A camera drone's rear left arm carries a rotor motor and folds 121 degrees forward; 30,000 are needed a year. From the hinge axis and the lower chassis plate's top, the upper plate is at z 12.8, and the motor's axis lies 82.5 mm outboard and 56.5 mm aft, its 22 mm base on z 2.8 with three M2 screws on a 16 mm circle. A foot closes the motor's housing at z -5.4 with two screws 19.2 mm apart. Along the arm, the motor's leads come down through its base 8.2 mm inboard of its axis, and a cover 9 mm wide and 1.1 mm thick closes the arm's underside with two screws, 34 and 74 mm inboard of that axis. The hinge holds a fixed 7.96 mm cam, 3.8 mm high, whose 2.4 mm tang points inboard; a sliding cam with lugs 9.5 mm across that turns with the arm; a 36 N spring; and a 3.96 mm sleeve. A chassis wall 6.5 to 8.9 mm aft of the axis stops the open arm. Five wires enter the hull 6 mm forward of the axis, and a landing puts 20 N up on the foot.

The landing load bends the arm with about 2 N m at its root. I choose PA6-GF30, which is more than twice as stiff as PC-ABS, and mould it.

The beam is a channel about 12 mm wide and high, open below, with 1.2 mm walls. The wires are laid in from underneath, and the mould needs no slides. Near the root its modulus is about 76 mm³, so 20 N at 93 mm gives 25 MPa. Toward the barrel the side walls thicken by 60%.

Moulded bores are not true enough for the hinge, so two lands are reamed to 8 and 4 mm. They run on cam and sleeve with 0.04 mm of play. Two keyways turn the sliding cam.

A solid heel beside the barrel butts on the chassis wall. A notch in the barrel's rim lets the tang pass, and its end stops the folded arm. An arch on the forward side lets the wires out.

CAD program (CadQuery, mm):

```python
"""Rear left arm, about the motor's axis and the top of its housing (the pod), which is at z 5 from the lower chassis plate's top.

x points outward along the arm, 37.6 degrees aft of straight outboard. Barrel, heel and notch are drawn about the hinge axis and
the lower plate's top, the frame of the chassis's shoulder, and then moved into place. Motor and hinge in ARMS are in the aircraft's frame.
"""

import math
import cadquery as cq

DRAFT = 1.0
LEAST_DRAFT = 0.6
SHUT_OFF = 3.5  # the lean of a window's or a step's edge, where the mould's halves shut on each other
COVE = 0.6
SCREW_PILOT = 1.35
BOSS = 3.8
SIDES = (1, -1)
SLOT = 12.8
TANG_WIDTH = 2.4
TANG_Z = (0.2, 1.8)
HINGE_WIRE = (6, 4.8, 4.6)
WIRE_ARCH = (6.75, 13.35)  # the x of its sides, where the wires leave the arm
BARREL_D, BARREL_Z, BARREL_TOP = 12.4, (0.3, 12.3), 1.4
BARREL_BORE = 8
BARREL_EYE = 4
CAM_BORE = 7.8
HEEL_X = -0.3  # where the arm's side butts on the shoulder's wall, which stops the open arm
HEEL = [(HEEL_X, 4), (12.5, 5), (12.5, 8.4), (HEEL_X, 7.6)]
FIXED_CAM = 3.8
SLIDING_CAM = 1.6
CAM_GROOVE = 0.8
CAM_LUG, CAM_LUG_R = 1.8, 4.75
GROOVE_ANGLE, CAM_LEAD = 24, 6
POD_D, POD_SEAT, POD_FLOOR, ARM_WALL = 27.2, -2.2, -4, 1.2
ROOT_WALL = 0.6  # the share by which the walls thicken toward the barrel
LEG_SCREWS = [(0.5, s * 9.6) for s in SIDES]
LEG_SEAT = 1.8
ARMS = {
    # rows: x, width, underside, top
    "rear": dict(motor=(124, 91, 31.3), heading=37.6, hinge=(41.5, 34.5, 26.3), fold=-121, pod=10.4, kink=-89,
                 rows=[(-89, 12.4, -4.7, 7.1), (-85, 12.4, -4.7, 7.1), (-55, 12.3, -7.3, 4.3), (-24, 12.4, -10, 0.9), (-17, 14.8, -10.2, -0.1), (-12, 18.6, -10.3, -0.7), (-7, 22.8, -10.3, -0.9)],
                 screws=(-74, -34)),
}
CHANNEL_COVER = (9, 1.1)  # width and thickness
LEAD_X = -8.2
LEAD_HOLE = 4

arm = ARMS["rear"]
depth, fold = arm["pod"], arm["fold"]
# The shoulder's frame, as the left arm has it
hinge = cq.Location(arm["motor"], (0, 0, arm["heading"])).inverse * cq.Location(arm["hinge"])


def polar(r, degrees):
    return r * math.cos(math.radians(degrees)), r * math.sin(math.radians(degrees))


def taper(w0, w1, draft):
    return abs(w1 - w0) * math.tan(math.radians(draft))


def inset(points, by):
    """The counterclockwise outline with each side moved inward."""
    flat, out = [cq.Vector(x, y) for x, y in points], []
    for k, p in enumerate(flat):
        a, b = (p - flat[k - 1]).normalized(), (flat[(k + 1) % len(flat)] - p).normalized()
        moved = p + cq.Vector(-a.y - b.y, a.x + b.x) * (by / (1 + a.dot(b)))
        out.append((moved.x, moved.y))
    return out


def peg(x, y, d, w0, w1, draft):
    """A round boss or core pin of diameter d at w0, which narrows on its way to w1."""
    return cq.Workplane(obj=cq.Solid.makeCone(d / 2, d / 2 - taper(w0, w1, draft), abs(w1 - w0), cq.Vector(x, y, w0), cq.Vector(0, 0, w1 - w0)))


def between(rows, x):
    """The row at x, on curves that pass through the rows and never overshoot them."""
    rates = [[(v - u) / (b[0] - a[0]) for u, v in zip(a, b)] for a, b in zip(rows, rows[1:])]
    slopes = [rates[0], *([2 * p * q / (p + q) if p * q > 0 else 0 for p, q in zip(a, b)] for a, b in zip(rates, rates[1:])), rates[-1]]
    k = min(max(sum(r[0] <= x for r in rows) - 1, 0), len(rows) - 2)
    h = rows[k + 1][0] - rows[k][0]
    t = (x - rows[k][0]) / h
    return [(1 + 2 * t) * (1 - t) ** 2 * a + t * (1 - t) ** 2 * h * p + t * t * (3 - 2 * t) * b + t * t * (t - 1) * h * q for a, b, p, q in zip(rows[k], rows[k + 1], slopes[k], slopes[k + 1])]


def evenly(rows, count):
    """Rows at even steps, for a loft without bulges."""
    return [between(rows, rows[0][0] + (rows[-1][0] - rows[0][0]) * k / (count - 1)) for k in range(count)]


def beam_rows():
    """x, width, underside, top and the offset sideways, from the hinge to the pod."""
    hx, hy, hz = hinge.toTuple()[0]
    rows = [(hx, 11.8, hz + BARREL_Z[0] + 0.05, hz + BARREL_Z[1] - 0.2), *arm["rows"]]
    offset = [(hx, hy), (arm["kink"] - 2.5, hy * 2.5 / (arm["kink"] - hx)), (arm["kink"] + 2.5, 0), (0, 0)]
    return [(*row, between(offset, row[0])[1]) for row in evenly(rows, 26)]


def beam_form(wall=0.0):
    sections = []
    for x, width, low, high, y in beam_rows():
        root = min(max((arm["kink"] + 4 - x) / 6, 0), 1)
        half, top = width / 2 - wall * (1 + ROOT_WALL * root), high - wall * (1 + ROOT_WALL * root / 2)
        lean, r = taper(low, high, 1.5), 1.3 - wall * 0.7
        # The top corners' arcs, about (+-u, v), from the side's normal to the vertical
        side = math.degrees(math.atan2(lean, top - low + wall))
        middle = (90 + side) / 2
        u, v = half - lean - r / math.tan(math.radians(middle)), top - r
        (su, sv), (mu, mv) = polar(r, side), polar(r, middle)
        sections.append(
            cq.Workplane("YZ", origin=(x, y, 0))
            .moveTo(-half, low - wall)
            .lineTo(half, low - wall)
            .lineTo(u + su, v + sv)
            .threePointArc((u + mu, v + mv), (u, top))
            .lineTo(-u, top)
            .threePointArc((-u - mu, v + mv), (-u - su, v + sv))
            .close()
            .val()
        )
    return cq.Workplane(obj=cq.Solid.makeLoft(sections))


def cover_seat(x):
    """The height of the channel cover's inner face at a screw."""
    return between(arm["rows"], x)[2] + CHANNEL_COVER[1] + 1.6


# Beam, pod, barrel and heel
pod = peg(0, 0, POD_D, 0, -depth, -DRAFT).edges(">Z").fillet(0.3)

low, high = BARREL_Z
barrel = (
    cq.Workplane(obj=cq.Solid.makeCone(BARREL_D / 2, BARREL_D / 2 - 0.2, high - low, cq.Vector(0, 0, low), cq.Vector(0, 0, 1)))
    .edges(">Z")
    .fillet(0.6)
)
heel = cq.Solid.makeLoft(
    [
        cq.Wire.makePolygon([(x, y, z) for x, y in inset(HEEL, by)], close=True)
        for by, z in ((0, low), (taper(low, high - 1.3, LEAST_DRAFT), high - 1.3), (1, high - 0.35))
    ],
    True,
)
part = beam_form().union(pod).union(barrel.val().moved(hinge)).union(heel.moved(hinge))

# The channel, the pod's two cups and the barrel's inside
past_barrel = (
    cq.Workplane(origin=(0, 0, -15))
    .moveTo((5.2 + 120) / 2, 0)
    .rect(120 - 5.2, 120)
    .extrude(35, taper=LEAST_DRAFT)
    .val()
    .moved(hinge * cq.Location((0, 0, 0), (0, 0, -fold / 11)))
)
pod_core = cq.Workplane(origin=(0, 0, POD_FLOOR)).circle((POD_D - 0.6) / 2).extrude(20 - POD_FLOOR)
part = part.cut(beam_form(ARM_WALL).intersect(past_barrel).cut(pod_core))

motor_cup = cq.Workplane(origin=(0, 0, POD_SEAT)).circle(POD_D / 2 - ARM_WALL).extrude(1 - POD_SEAT).edges("<Z").fillet(COVE)
leg_cup = peg(0, 0, POD_D - 2 * ARM_WALL, POD_FLOOR, -depth - 1, -DRAFT).edges(">Z").fillet(COVE)
part = part.cut(motor_cup).cut(leg_cup)

for x, y in LEG_SCREWS:
    part = part.union(peg(x, y, BOSS - 0.3, -depth + LEG_SEAT, POD_FLOOR + 0.3, -DRAFT))
    rib_z, rib_top = -depth + LEG_SEAT + 0.3, POD_FLOOR + 0.3
    wider = 2 * taper(rib_z, rib_top, DRAFT)
    part = part.union(
        cq.Workplane(origin=(x, math.copysign(11.9, y), rib_z))
        .rect(1, 2.4)
        .workplane(offset=rib_top - rib_z)
        .rect(1 + wider, 2.4 + wider)
        .loft(ruled=True)
    )
for x in arm["screws"]:
    part = part.union(peg(x, 0, BOSS - 0.3, cover_seat(x), between(arm["rows"], x)[3] - 0.6, -DRAFT))

part = part.cut(cq.Workplane(origin=(0, 0, -depth)).pushPoints(LEG_SCREWS).circle(SCREW_PILOT / 2).extrude(LEG_SEAT + 4.4))
for x in arm["screws"]:
    part = part.cut(cq.Workplane(origin=(x, 0, cover_seat(x))).circle(SCREW_PILOT / 2).extrude(4.4))

part = part.cut(
    cq.Workplane(origin=(0, 0, -5))
    .circle(7.5 / 2)
    .moveTo(LEAD_X, 0)
    .circle((LEAD_HOLE + 1) / 2)
    .polarArray(8, 0, 360, 3)  # M2 on a 16 mm circle
    .circle(2.2 / 2)
    .extrude(5)
)

# The bore with the keyways of the sliding cam's lugs, and the lands that run on the fixed cam and on the sleeve
land, bore_top = FIXED_CAM + 0.4, BARREL_Z[1] - BARREL_TOP
bore = peg(0, 0, CAM_BORE + 2 * taper(-1, land, LEAST_DRAFT), -1, bore_top, LEAST_DRAFT)
key_top = FIXED_CAM + CAM_GROOVE + SLIDING_CAM + 0.4
key_length, key_width = 2 * CAM_LUG_R + 0.2, CAM_LUG + 0.05
wider = 2 * taper(key_top, -1, LEAST_DRAFT)
keyways = (
    cq.Workplane(origin=(0, 0, -1))
    .rect(key_length + wider, key_width + wider)
    .workplane(offset=key_top + 1)
    .rect(key_length, key_width)
    .loft(ruled=True)
    .rotate((0, 0, 0), (0, 0, 1), -(GROOVE_ANGLE + CAM_LEAD))
)
cam_land = cq.Workplane(origin=(0, 0, -1)).circle(BARREL_BORE / 2).extrude(land + 1)
eye = cq.Workplane().circle(BARREL_EYE / 2).extrude(SLOT)

# The sector of the barrel's rim that the fixed cam's tang travels in, whose end stops the folded arm, and the wires' way out beside it
half = TANG_WIDTH / 2
turn = cq.Location((0, 0, 0), (0, 0, -fold))
shut = [(turn * cq.Location((x, -half, 0))).toTuple()[0][:2] for x in (-15, 0)]
sector = (
    cq.Workplane(origin=(0, 0, -1))
    .polyline([(0, half + 0.2), (-15, half + 0.2), *(polar(16, 180 - fold * k / 4) for k in (1, 2, 3)), *shut])
    .close()
    .extrude(TANG_Z[1] + 0.2 + 1)
)
(near, far), top = WIRE_ARCH, HINGE_WIRE[1] + 2.4
lean = taper(-1, top, SHUT_OFF)
across = (
    cq.Workplane("YZ", origin=(near - 1, 0, 0))
    .polyline([(-1.2, -1), (-10, -1), (-10 + taper(-1, SLOT, SHUT_OFF), SLOT), (-1.2 - taper(-1, SLOT, DRAFT), SLOT)])
    .close()
    .extrude(far - near + 2)
)
arch = (
    cq.Workplane("XZ")
    .polyline([(near - lean, -1), (far + lean, -1), (far, top), (near, top)])
    .close()
    .extrude(11)
    .edges("|Y and >Z")
    .edges(">X")
    .fillet(3)
    .edges("|Y and >Z")
    .edges("<X")
    .fillet(1.5)
    .intersect(across)
)

for tool in (bore, keyways, cam_land, eye, sector, arch):
    part = part.cut(tool.val().moved(hinge))

result = part
```
